A small servo motor drives the last axis of a robot's wrist through this gear, which meshes with a wheel of 125 teeth, module 1, profile shift −0.4, on centres of 69 mm. The motor's 22 mm shaft has a 16 mm bore, 24 mm deep, and measured outward from the shaft's end the wheel's teeth lie from 15 to 25 mm. The motor is moved toward the wheel to set the backlash, the torque reverses with a peak of 3.4 N m at up to 5,000 rpm in oil, no force may be hammered through the motor's bearings, and 1,500 are needed a year.

Centres of 69 mm and 125 teeth leave 13 for this gear. So few would be undercut, so the profile is shifted by +0.4, which also matches the wheel. The tips are 15.8 mm across, too small for a bore and key. Gear and shank are therefore one piece.

The shank is 16.02 mm in diameter and 22 mm long. It is chilled and shrunk into the warmed shaft, where 0.02 mm of grip holds roughly 60 N m, far above the peak.

The teeth run from 14 to 26 mm, 1 mm past the wheel at each side. Behind them the shank tapers to an 11.2 mm neck, just under the root, so that the hob can run out. The tooth force of 520 N bends that neck to about 50 MPa.

It is hobbed from 16MnCr5, case-hardened, and ground on shank and flanks.

CAD program (FreeCAD, mm):

```python
"""Turn pinion."""

import math
import FreeCAD as App
import Part
from FreeCAD import Vector

Z = Vector(0, 0, 1)


def polar(radius, angle):
    """A step square to Z, turned about the Z axis from X."""
    return Vector(math.cos(math.radians(angle)), math.sin(math.radians(angle)), 0) * radius


LEAD_IN = 0.6
WRIST_MOTOR_REACH = 9
PINION_SHANK = (16, 22, 0.02)
BACKLASH = 0.005
PRESSURE_ANGLE = 20
MODULE, TEETH, SHIFT, WIDTH = 1, 13, 0.4, 12
TURN_WHEEL_WIDTH = 10
CASE_REAR = -130
MOTOR_PLATE = 16
PLATE_REAR = CASE_REAR - MOTOR_PLATE
PINION_START = PLATE_REAR + WRIST_MOTOR_REACH
TURN_WHEEL_X = -112  # the face without a hub
MESH_MIDDLE = TURN_WHEEL_X - TURN_WHEEL_WIDTH / 2
PINION_TEETH = MESH_MIDDLE - WIDTH / 2 - PINION_START  # from the end of the motor's shaft
PINION_NECK, HOB_RUN_OUT = 11.2, 7

TIP_DIAMETER = MODULE * (TEETH + 2 + 2 * SHIFT)
BASE_RADIUS = MODULE * TEETH / 2 * math.cos(math.radians(PRESSURE_ANGLE))


def turned(profile):
    """A profile of (radius, height) revolved about the Z axis."""
    points = [Vector(r, 0, z) for r, z in profile]
    face = Part.Face(Part.makePolygon(points + points[:1]))
    return face.revolve(Vector(0, 0, 0), Z, 360)


def involute(angle):
    return math.tan(angle) - angle


def half_gap(radius):
    """Half the angle between a gap's involutes, at a radius."""
    angle = math.radians(PRESSURE_ANGLE)
    width = MODULE * (math.pi / 2 - 2 * SHIFT * math.tan(angle)) + BACKLASH
    return math.degrees(width / (MODULE * TEETH) - involute(angle) + involute(math.acos(BASE_RADIUS / radius)))


def tooth_line():
    """The line round involute teeth."""
    root, tip = TIP_DIAMETER / 2 - 2.25 * MODULE, TIP_DIAMETER / 2 + 0.05
    foot, step, edges = BASE_RADIUS, 360 / TEETH, []
    between = 0.6 * foot + 0.4 * tip
    half = {r: half_gap(r) for r in (foot, between, tip)}
    for k in range(TEETH):
        middle = (k + 0.5) * step
        falling = [polar(r, middle - half[r]) for r in (tip, between, foot)]
        rising = [polar(r, middle + half[r]) for r in (foot, between, tip)]
        root_start, root_end = polar(root, middle - half[foot]), polar(root, middle + half[foot])
        edges += [
            Part.Arc(*falling).toShape(),
            Part.makeLine(falling[-1], root_start),
            Part.makeLine(root_start, root_end),
            Part.makeLine(root_end, rising[0]),
            Part.Arc(*rising).toShape(),
            Part.makeLine(rising[-1], polar(tip, middle + step - half[tip])),
        ]
    return Part.Wire(edges)


def toothed(blank, start):
    """Cuts the gaps of a spur gear into its blank."""
    teeth = Part.Face(tooth_line()).extrude(Z * WIDTH)
    teeth.translate(Z * start)
    gaps = Part.makeCylinder(TIP_DIAMETER / 2 + 1, WIDTH, Z * start).cut(teeth)
    return blank.cut(gaps).removeSplitter()


def motor_pinion_profile():
    """The shank keeps its diameter as far as the hob's run-out."""
    shank, start, tip = (PINION_SHANK[0] + PINION_SHANK[2]) / 2, PINION_TEETH, TIP_DIAMETER / 2
    end = start + WIDTH
    return [
        (0, -PINION_SHANK[1]),
        (shank - LEAD_IN, -PINION_SHANK[1]),
        (shank, LEAD_IN - PINION_SHANK[1]),
        (shank, start - 2 * HOB_RUN_OUT),
        (PINION_NECK / 2, start - HOB_RUN_OUT),
        (PINION_NECK / 2, start),
        (tip, start),
        (tip, end - LEAD_IN),
        (tip - LEAD_IN, end),
        (0, end),
    ]


pinion = toothed(turned(motor_pinion_profile()), PINION_TEETH)

result = pinion
Part.show(result)
```
